- Carries one end of a conveyor's idler axle and lets the belt be tensioned.
- Datum: the axle's centre; x points to the conveyor's tip.
- Axle: 20 mm, fixed, with a cross hole for an M6 screw along x. It must come out toward the tip.
- Belt pull: up to 1,000 N a plate, toward −x.
- Rail: a channel from x −145 backward, 92 mm high inside and 84 mm between its bends. Its web has two 9 mm slots that serve screws at x −183 and −228, with travel of 4 mm in and 24 mm out.
- An M6 tension screw pushes at x −240, at mid-height.
- A nip guard is held by two M5 screws at x −80, 22 mm above and below centre.
- Room between the rail's web and the roller's end: 23 mm, of which the guard takes 12 mm.
- 600 a year.

One flat plate can hold the axle, slide in the rail and take the guard. It is laser cut from 10 mm S235, drilled, tapped and powder coated. The thickness uses 10 of the 11 mm that the guard leaves, so the guard clears the roller by 1 mm. It also leaves 2 mm on each side of the M6 thread that is tapped edgewise into the slot's floor to hold the axle.

The axle lies in an open slot 20.4 mm wide with its floor at x −10. Belt pull presses it against that floor, and with the screw out it leaves toward the tip.

Behind, an 80 mm high tongue slides between the rail's bends with 2 mm to spare on each side. It ends at x −240, where the tension screw bears. Two M8 threads clamp it through the rail's slots. The 100 mm high head begins at x −141, so it meets the rail's end just as the 4 mm of inward travel is used up. The nose is rounded to R50. A further upright slot, 12 × 38 mm, lies near the step.

The part in build123d (millimetres):

```python
"""End plate."""

from build123d import *

RAIL_HIGH = 100
END_LENGTH = 190
END_THICK, AXLE_IN, TONGUE_LENGTH, END_SCREWS = 10, 45, 95, (38, 83)
AXLE_D = 20
DRUM_AXLE = 25
KEEPER = (16, 64, 4)
PITCH = {3: 0.5, 4: 0.7, 5: 0.8, 6: 1, 8: 1.25, 10: 1.5, 12: 1.75, 16: 2, 20: 2.5}
WAYS = {"+X": (1, 0, 0), "-X": (-1, 0, 0), "+Y": (0, 1, 0), "-Y": (0, -1, 0), "+Z": (0, 0, 1), "-Z": (0, 0, -1)}


def facing(way, x=0, y=0, z=0):
    """A place whose z looks that way."""
    return Plane((x, y, z), x_dir=(0, 1, 0) if "X" in way else (1, 0, 0), z_dir=WAYS[way]).location


def grid(place, us, vs):
    return [place * Pos(u, v, 0) for u in us for v in vs]


def raised(places, height):
    return [p * Pos(0, 0, height) for p in places]


ORIGIN = Location()


def rod(d, start, end, places=(ORIGIN,), mode=Mode.ADD):
    add([p * Solid.make_cylinder(d / 2, end - start, Plane.XY.offset(start)) for p in places], mode=mode)


def drilled(places, d, depth, above=0):
    rod(d, -depth, above, places, Mode.SUBTRACT)


def blind(places, steps):
    """Holes of (diameter, depth) steps that end in the drill's point."""
    depths = [0, *(depth for _, depth in steps)]
    outline = [(0, 0, 0), *((d / 2, 0, -h) for k, (d, _) in enumerate(steps) for h in depths[k:k + 2]), (0, 0, -depths[-1] - 0.18 * steps[-1][0])]
    hole = Solid.revolve(Face(Wire.make_polygon(outline)), 360, Axis.Z)
    add([p * hole for p in places], mode=Mode.SUBTRACT)


def tap_drill(m):
    return round(m - PITCH[m] + 0.01, 1)


def tapped(places, m, depth):
    blind(places, [(m, depth), (tap_drill(m), depth + 2.5 * PITCH[m])])


GUARD_SCREWS = grid(ORIGIN, (-80,), (-22, 22))
KEEPER_X = (DRUM_AXLE + KEEPER[0]) / 2
KEEPER_SCREWS = grid(ORIGIN, (KEEPER_X,), (-22, 22))
drum = False

rail, nose = AXLE_IN - END_LENGTH, AXLE_IN - RAIL_HIGH / 2
floor, play = (-DRUM_AXLE / 2, 0.2) if drum else (-AXLE_D / 2, 0.4)
with BuildPart() as plate:
    with BuildSketch(Plane.XY.offset(-END_THICK / 2)):
        with Locations((nose, 0)):
            Circle(RAIL_HIGH / 2)
            Rectangle(nose - rail - 4, RAIL_HIGH, align=(Align.MAX, Align.CENTER))
            Rectangle(nose - rail + TONGUE_LENGTH, 80, align=(Align.MAX, Align.CENTER))
        with Locations((floor, 0)):
            Rectangle(RAIL_HIGH, AXLE_D + play, align=(Align.MIN, Align.CENTER), mode=Mode.SUBTRACT)
        with Locations((rail + 14, 0)):
            SlotOverall(38, 12, rotation=90, mode=Mode.SUBTRACT)
    extrude(amount=END_THICK)
    drilled(grid(Pos(0, 0, END_THICK / 2), [rail - k for k in END_SCREWS], (0,)), 8, END_THICK)
    drilled(raised(GUARD_SCREWS + KEEPER_SCREWS * drum, END_THICK / 2), 5, END_THICK)
    if not drum:
        tapped([facing("+X", floor)], 6, 12)

result = plate.part
```
